In a brake-by-wire unit an electric cylinder pushes a master cylinder, and both need one mount on a 3 mm equipment tray. Their thrust line is level, 55 mm above the tray. Each has a flange 94 mm wide, 26 mm high and 9 mm thick, with two M6 clearance holes 34 mm either side of the thrust line; a 12 mm pushrod passes between them.

From the plane midway between the two flanges, M6 screws come up through the tray 42 mm toward the master cylinder, 34 mm either side, and nothing can be reached from above. The electric cylinder weighs 3.2 kg, centred about 110 mm behind that plane. Thrust peaks at 3 kN and road shocks at 5 g. Ten a year.

The 3 kN should never reach the tray. I put one upright wall between the two flanges and run the same two bolts through flange, wall and flange, so the thrust closes on itself in the bolts. The bracket then carries only weight: 3.2 × 9.81 × 5 × 0.11 = 17 N m at 5 g. A 100 × 6 mm wall has 600 mm³, so that is 29 MPa.

One laser-cut S355 blank with a single fold makes wall and foot. The 6 mm sheet also takes M6 threads in the foot, which the screws from below need; loose nuts could not be held.

The wall stands 85 mm high, with a 26 mm hole for the pushrod and two 6.6 mm bolt holes. The foot reaches 57 mm under the master cylinder. The bend is 9 mm inside, and ends well below the flange, whose lower edge is 42 mm up.

CAD program (build123d, mm):

```python
"""Brake bracket. The electric cylinder and the master cylinder are bolted to each other through its wall, so their thrust stays in the bolts."""

import math
from build123d import *

BRAKE_H = 55
BRAKE_FOOT = 42
BRAKE_SHEET = 6
BRAKE_BOLTS = 34
Z = Vector(0, 0, 1)
SIDE, END = Plane.XZ, Plane.YZ  # sketches for the wall's holes and for the folded section
FAR = 2000


def sin(angle):
    return math.sin(math.radians(angle))


def tan(angle):
    return math.tan(math.radians(angle))


def trace(corners, closed=False):
    """Lines through the corners, rounded where a corner has a radius."""
    points = [Vector(*c[:2]) for c in corners]
    stops = []
    for k, (p, corner) in enumerate(zip(points, corners)):
        if len(corner) < 3 or not closed and k in (0, len(points) - 1):
            stops.append((p,))
            continue
        back, on = (points[k - 1] - p).normalized(), (points[(k + 1) % len(points)] - p).normalized()
        half, r = back.get_angle(on) / 2, corner[2]
        stops.append((p + back * r / tan(half), p + (back + on).normalized() * (r / sin(half) - r), p + on * r / tan(half)))
    edges = []
    for k, stop in enumerate(stops):
        if len(stop) == 3:
            edges.append(Edge.make_three_point_arc(*stop))
        if (closed or k + 1 < len(stops)) and (stop[-1] - (ahead := stops[(k + 1) % len(stops)][0])).length > 1e-6:
            edges.append(Edge.make_line(stop[-1], ahead))
    return Wire(edges)


def outline(corners, grow=0):
    """The face inside the corners, larger all round by grow."""
    area = sum(a[0] * b[1] - a[1] * b[0] for a, b in zip(corners, [*corners[1:], corners[0]]))
    wire = trace(corners if area > 0 else corners[::-1], closed=True)
    return Face(wire.offset_2d(grow, kind=Kind.INTERSECTION) if grow else wire)


def spread(middle, half):
    """The two or four places round a middle."""
    return sorted({(middle[0] + a * half[0], middle[1] + b * half[1]) for a in (1, -1) for b in (1, -1)})


def bent_section(path, thickness):
    """The section of a sheet that lies to the left of a path of corners, each rounded to the path's own radius."""
    points = [Vector(*c[:2]) for c in path]
    ways = [(b - a).normalized() for a, b in zip(points, points[1:])]
    far = []
    for k, (p, corner) in enumerate(zip(points, path)):
        a, b = ways[max(k - 1, 0)], ways[min(k, len(ways) - 1)]
        q = p + Z.cross(a + b) * thickness / (1 + a.dot(b))
        far.append((q.X, q.Y, *[r - math.copysign(thickness, a.cross(b).Z) for r in corner[2:]]))
    return outline([*path, *far[::-1]])


BRAKE_FACE = BRAKE_SHEET / 2
BRAKE_PATH = [(-BRAKE_FACE, BRAKE_H + 30), (-BRAKE_FACE, 0, 2.5 * BRAKE_SHEET), (BRAKE_FOOT + 15, 0)]

with BuildPart() as bracket:
    extrude(END * bent_section(BRAKE_PATH, BRAKE_SHEET), 50, both=True)
    fillet(bracket.edges().filter_by(Axis.Y).group_by(Axis.Z)[-1], 10)
    with BuildSketch(SIDE), Locations((0, BRAKE_H)):
        Circle(13)
        with GridLocations(2 * BRAKE_BOLTS, 0, 2, 1):
            Circle(3.3)
    extrude(amount=FAR, both=True, mode=Mode.SUBTRACT)
    with Locations(spread((0, BRAKE_FOOT), (BRAKE_BOLTS, 0))):
        Cylinder(3, 3 * BRAKE_SHEET, mode=Mode.SUBTRACT)

result = bracket.part
```
